- This part carries a servo motor on its machine and holds the front bearing and shaft seal. Datum: mounting face and shaft axis.
- Machine plate: 80 mm bore to suit a j6 pilot at most 3 mm high; four M6 on a 100 mm circle at 45°. The plate lies flat on the mounting face.
- Housing: starts 10 mm behind the datum, 88 mm square with its corners cut back to 28 mm from both centre lines, with a 6.5 mm inside radius, which leaves room for the M6 heads behind the flange and 2.5 mm of wall at the bore; 79 mm bore 8 mm deep; M4 threads at (±40, ±23.4) and (±23.4, ±40). This joint must keep water out.
- Bearing: 20 × 47 × 14, rear face at 25 mm, located both ways; 466 N radial.
- Seal: 25 × 40 × 7, changed from the front. It runs on a 25 mm sleeve that ends at the datum, where a hub may stop.
- The potted winding begins 31 mm behind the datum.
- Body limit: 100 mm square. Daily hose and mild cleaner.
- Yearly need: 3,000.

Bearing, seal and pilot must share one axis, and nearly every surface is a fit. I mill the flange from 6061-T6 plate and turn the rest, then paint the outside. Plate has no casting pores for the seal seats to open.

The flange is 10 mm thick and swells to 90.4 mm round its eight screws. Their heads sink into counterbores 4.5 mm deep, below the machine plate. A 2 mm O-ring lies in a groove on the spigot, squeezed by 0.45 mm.

The bearing sits in a 47.02 mm bore between a shoulder and a retaining-ring groove of 49.5 mm. The hub round it is 56 mm outside, which leaves 3.25 mm at the groove, and ends at 30 mm, 1 mm short of the winding.

A web with a 34 mm hole stops the seal. It is relieved to 41 mm, so it touches only the bearing's outer ring. A 56 mm recess in front clears the customer's hub. The pilot is 2.9 mm high.

The part in CadQuery (millimetres):

```python
"""Front cap."""

import math
import cadquery as cq

HALF = 44                                   # half the width across the flats
SCREW_A, SCREW_B = 40, 23.4                 # the eight screw lines, one each side of every corner
BULGE_R = 5.2                               # the flange swells round each screw
REGISTER_D, REGISTER_PLAY = 79, 0.04        # centres the cap in the housing
M4_CLEAR, LEAD_IN = 4.5, 0.5
FLANGE_T, FLANGE_R, BULGE_BLEND, FLANGE_EDGE = 10, 3, 4.5, 0.5
BOLT_CIRCLE, BOLT_HOLE = 100, 7
EDGE_BREAK = 0.3                            # on the flange's back edge and the mouths of its holes
PILOT_D, PILOT_H = 80, 2.9
HEAD_BORE, HEAD_DEPTH = 7.5, 4.5
SPIGOT_L, HUB_D, CAP_END = 7, 56, -30
RING_GROOVE_D, RING_GROOVE_W, RING_Z = 75.9, 2.5, -13.5
FRONT_BEARING, FRONT_BEARING_Z = (20, 47, 14), -25          # 6204, and its rear face
CLIP_GROOVE_D = 49.5
CLIP_GROOVE_W = 1.85
RECESS_D, RECESS_Z = 56, -0.5               # room for a hub that is drawn home to the shaft's shoulder
SEAL = (25, 40, 7)
SEAL_SUNK = 1
SEAL_STOP_D, RELIEF_D = 34, 41              # the web between seal and bearing, which touches the outer ring only
SEAT_PLAY = 0.02
BODY_SCREWS = [(i * a, j * b) for a, b in ((SCREW_A, SCREW_B), (SCREW_B, SCREW_A)) for i, j in ((1, 1), (-1, 1), (-1, -1), (1, -1))]


def polar(radius, angle):
    return radius * math.cos(math.radians(angle)), radius * math.sin(math.radians(angle))


def turned(points):
    """A half section (radius, z) revolved about z."""
    return cq.Workplane("XZ").polyline(points).close().revolve(360, (0, 0), (0, 1))


BOLT_HOLES = [polar(BOLT_CIRCLE / 2, 45 + 90 * k) for k in range(4)]
SPIGOT_R, SPIGOT_END = (REGISTER_D - REGISTER_PLAY) / 2, -FLANGE_T - SPIGOT_L
FRONT_SEAT_R, FRONT_SHOULDER = (FRONT_BEARING[1] + SEAT_PLAY) / 2, FRONT_BEARING_Z + FRONT_BEARING[2]
CAP_REAR = [(HUB_D / 2 - LEAD_IN, CAP_END), (HUB_D / 2, CAP_END + LEAD_IN), (HUB_D / 2, SPIGOT_END),
            (SPIGOT_R - LEAD_IN, SPIGOT_END), (SPIGOT_R, SPIGOT_END + LEAD_IN), (SPIGOT_R, -FLANGE_T)]
CAP_FRONT = [(PILOT_D / 2 - LEAD_IN, PILOT_H), (PILOT_D / 2, PILOT_H - LEAD_IN), (PILOT_D / 2, 0)]
SEAL_Z = RECESS_Z - SEAL_SUNK - SEAL[2]
CAP_BORE = [(FRONT_SEAT_R + LEAD_IN, CAP_END), (FRONT_SEAT_R, CAP_END + LEAD_IN), (FRONT_SEAT_R, FRONT_SHOULDER), (RELIEF_D / 2, FRONT_SHOULDER),
            (RELIEF_D / 2 - 0.5, FRONT_SHOULDER + 0.5), (SEAL_STOP_D / 2, FRONT_SHOULDER + 0.5), (SEAL_STOP_D / 2, SEAL_Z)]
SEAL_BORE = [(RECESS_D / 2 + PILOT_H - RECESS_Z, PILOT_H), (RECESS_D / 2, RECESS_Z), (SEAL[1] / 2 + 0.3, RECESS_Z), (SEAL[1] / 2, RECESS_Z - 0.8), (SEAL[1] / 2, SEAL_Z)]


def beside_bulge(edge):
    """Whether an upright edge is where a bulge meets a flat."""
    x, y = abs(edge.Center().x), abs(edge.Center().y)
    return abs(max(x, y) - HALF) < 1e-4 and min(x, y) < SCREW_B + BULGE_R


bulges = cq.Workplane("XY").pushPoints(BODY_SCREWS).circle(BULGE_R).extrude(-FLANGE_T)
flange = (
    cq.Workplane("XY")
    .rect(2 * HALF, 2 * HALF)
    .extrude(-FLANGE_T)
    .edges("|Z").fillet(FLANGE_R)
    .union(bulges)
    .edges("|Z").filter(beside_bulge).fillet(BULGE_BLEND)
    .faces(">Z").edges().chamfer(FLANGE_EDGE)
    .faces("<Z").edges().chamfer(EDGE_BREAK)
)

ring_groove = (
    cq.Workplane("XY", origin=(0, 0, RING_Z - RING_GROOVE_W / 2))
    .circle(REGISTER_D / 2 + 1)
    .circle(RING_GROOVE_D / 2)
    .extrude(RING_GROOVE_W)
)
clip_groove = cq.Workplane("XY", origin=(0, 0, FRONT_BEARING_Z)).circle(CLIP_GROOVE_D / 2).extrude(-CLIP_GROOVE_W)

cap = (
    flange
    .union(turned([(0, PILOT_H), *CAP_FRONT, *CAP_REAR[::-1], (0, CAP_END)]))
    .cut(turned([(0, CAP_END), *CAP_BORE, *SEAL_BORE[::-1], (0, PILOT_H)]))
    .cut(ring_groove)
    .cut(clip_groove)
)

cap = (
    cap.pushPoints(BOLT_HOLES)
    .hole(BOLT_HOLE)
    .edges("%CIRCLE")
    .filter(lambda e: abs(e.radius() - BOLT_HOLE / 2) < 1e-6)
    .chamfer(EDGE_BREAK)
)
cap = (
    cap.pushPoints(BODY_SCREWS)
    .cboreHole(M4_CLEAR, HEAD_BORE, HEAD_DEPTH)
    .edges("%CIRCLE")
    .filter(lambda e: abs(e.radius() - HEAD_BORE / 2) < 1e-6 and abs(e.Center().z) < 1e-6)
    .chamfer(EDGE_BREAK)
)

result = cap
```
